A small tracked robot runs on wheels made of two thin discs side by side. This part joins the discs and turns on a fixed M4 axle.

Interfaces, all about the axle:
- Two discs, 2 mm thick, facing sides 17 mm apart, each with a 10 mm bore and three 3.2 mm holes at 8.5 mm radius, for M3 x 8 screws from outside.
- Two flanged ball bearings, 4 x 8 x 3 mm, flange 9.2 x 0.6 mm, their outer faces about flush with the discs' outer sides. A tube between their inner rings has a 7.7 mm collar and must be held near the axis until the axle goes in.
- The track's guide horns pass between the discs and reach in to 14 mm radius.

Load 38 N at full spring travel, at up to 343 rpm, in dust. The robot uses ten, so 5,000 are needed a year.

Both bearings must share one axis, so I give them a single bore, reamed right through in the first chucking. It is 7.99 mm, a light press with retaining compound. A plain bore also keeps the tube's 7.7 mm collar central until the axle is in.

The outside is a spool. At each end a 9.9 mm pilot centres a disc and stops 1.4 mm up its bore; that leaves room for the bearing's 0.6 mm flange, about flush with the disc. Behind each pilot is a flange of 22 mm, 5 mm thick, tapped for the three screws. It stays 3 mm inside the circle of the guide horns. Between the flanges the hub is waisted to 11 mm, which still leaves 1.5 mm of wall and opens the far ends of the threads.

6061 bar turns cleanly and is ample for 38 N. The screw holes are tapped in a jig, in line from end to end.

The model, in CadQuery:

```python
"""Wheel hub. Both bearings sit in its one bore, and each disc on a pilot; z = 0 is the face that carries the inner disc"""

import cadquery as cq

SHEET = 2
WHEEL_GAP = 17
POST_R = 8.5
BEARING_D = 8
BEARING_FLANGE_T = 0.6
BEARING_SEAT = BEARING_D - 0.01
WHEEL_HUB_D, WHEEL_HUB_FLANGE_T, WHEEL_HUB_WAIST_D = 22, 5, 11
DISC_BORE, DISC_PLAY, DISC_PILOT_L = 10, 0.1, SHEET - BEARING_FLANGE_T
MOUTH = 0.2


def turned(*outline):
    """Revolves an outline of (diameter, height) about z."""
    return (
        cq.Workplane("XZ")
        .polyline([(d / 2, z) for d, z in outline])
        .close()
        .revolve(360, (0, 0), (0, 1))
    )


pilot, end = DISC_BORE - DISC_PLAY, -DISC_PILOT_L
half = [(BEARING_SEAT, end + MOUTH), (BEARING_SEAT + 2 * MOUTH, end), (pilot - 2 * MOUTH, end), (pilot, end + MOUTH), (pilot, 0), (WHEEL_HUB_D, 0),
        (WHEEL_HUB_D, WHEEL_HUB_FLANGE_T), (WHEEL_HUB_WAIST_D, WHEEL_HUB_FLANGE_T)]
hub = (
    turned(*half, *((d, WHEEL_GAP - z) for d, z in half[::-1]))
    .copyWorkplane(cq.Workplane("XY", origin=(0, 0, WHEEL_GAP)))
    .polarArray(POST_R, 0, 360, 3)
    .hole(3)
)

result = hub
```
